Four sealed modules, 0.9 kg in all, sit on this drawer under the shell of an outdoor robot, in a stream of cooling air, and come out rearward with it for service. With the drawer's middle as datum (left and rear positive), their M4 hole patterns are: computer, 130 × 100 and 25 W, 100 × 80 about (−15, −42); router, 110 × 70, 90 × 50 about (−25, 45); inertial unit, 46 × 40, 34 × 28 about (55, 70); radio receiver, 48 × 36, 36 × 24 about (56, 29). It slides in two side slots 2.3 high, whose floors are 184.6 apart and which hold it 5 above a plate, on which a screw head 7 across stands 4 high at (0, 86), is clamped by M4 thumb screws at (±87, 88), may reach 100 ahead of the datum and 110 behind, and is made 100 times a year.

A flat sheet is enough here: the load is under 1 kg, and the slots support both long edges. It is 2 mm 5052, laser cut and anodised, and slides with 0.3 mm of play in the 2.3 slots.

The width of 184 leaves 0.3 at each slot's floor. The length of 188 follows from the modules, which reach from 92 ahead of the middle to 90 behind it.

Under the computer there is a window of 78 × 58 and under the router one of 68 × 28, so that air also reaches their undersides. Each stays 11 mm inside the lines of the module's screws. All holes are 4.5 for M4. The modules are screwed from below with low button heads of 2.2, which clear the plate 5 mm beneath. The screw head on that plate ends 1 mm under the sheet, and so higher than the button heads hang, but none of them meets it on the way out: the nearest row runs 20 mm to its side, and 7.3 would do. With no folds, nothing catches as the drawer is pulled out.

The model, in CadQuery:

```python
"""Deck tray. x: left, y: rear, z: up from its underside. The drawer's middle, from which the brief measures, lies at y = 162."""

import cadquery as cq

THIN = 2
CLEAR = {3: 3.4, 4: 4.5, 5: 5.5, 6: 6.6}
RUNNER_SLOT = 10
THUMB_AT = (5, 6)
DECK_TRAY = (184, 188)
DECK_TRAY_Y = 162
TRAY_WEB = 22
COMPUTER = ((130, 100, 34), (100, 80), [(-15, 120)])  # each module: size, pitch of its four holes, place
ROUTER = ((110, 70, 28), (90, 50), [(-25, 207)])
INERTIAL = ((46, 40, 20), (34, 28), [(55, 232)])
RECEIVER = ((48, 36, 20), (36, 24), [(56, 191)])
DECK_MODULES = (COMPUTER, ROUTER, INERTIAL, RECEIVER)


def corners(pitch, centre=(0, 0)):
    return [(centre[0] + i * pitch[0] / 2, centre[1] + j * pitch[1] / 2) for i in (-1, 1) for j in (-1, 1)]


def plate(size, radius, t, centre=(0, 0)):
    return cq.Workplane("XY").center(*centre).rect(*size).extrude(t).edges("|Z").fillet(radius)


def module_holes(*modules):
    return [p for _, pitch, places in modules for centre in places for p in corners(pitch, centre)]


def thumb_holes(size, y=0):
    return [(s * (size[0] / 2 - RUNNER_SLOT + THUMB_AT[0]), y + size[1] / 2 - THUMB_AT[1]) for s in (1, -1)]


def drawer(size, y, modules, windows):
    """A flat tray for modules; air reaches their undersides through its windows."""
    body = (
        plate(size, 3, THIN, centre=(0, y))
        .faces(">Z")
        .workplane(origin=(0, 0, THIN))
        .pushPoints(thumb_holes(size, y) + module_holes(*modules))
        .hole(CLEAR[4])
    )
    for pitch, places in windows:
        for place in places:
            body = body.cut(plate([side - TRAY_WEB for side in pitch], 6, THIN, place))
    return body


result = drawer(DECK_TRAY, DECK_TRAY_Y, DECK_MODULES, [COMPUTER[1:], ROUTER[1:]])
```
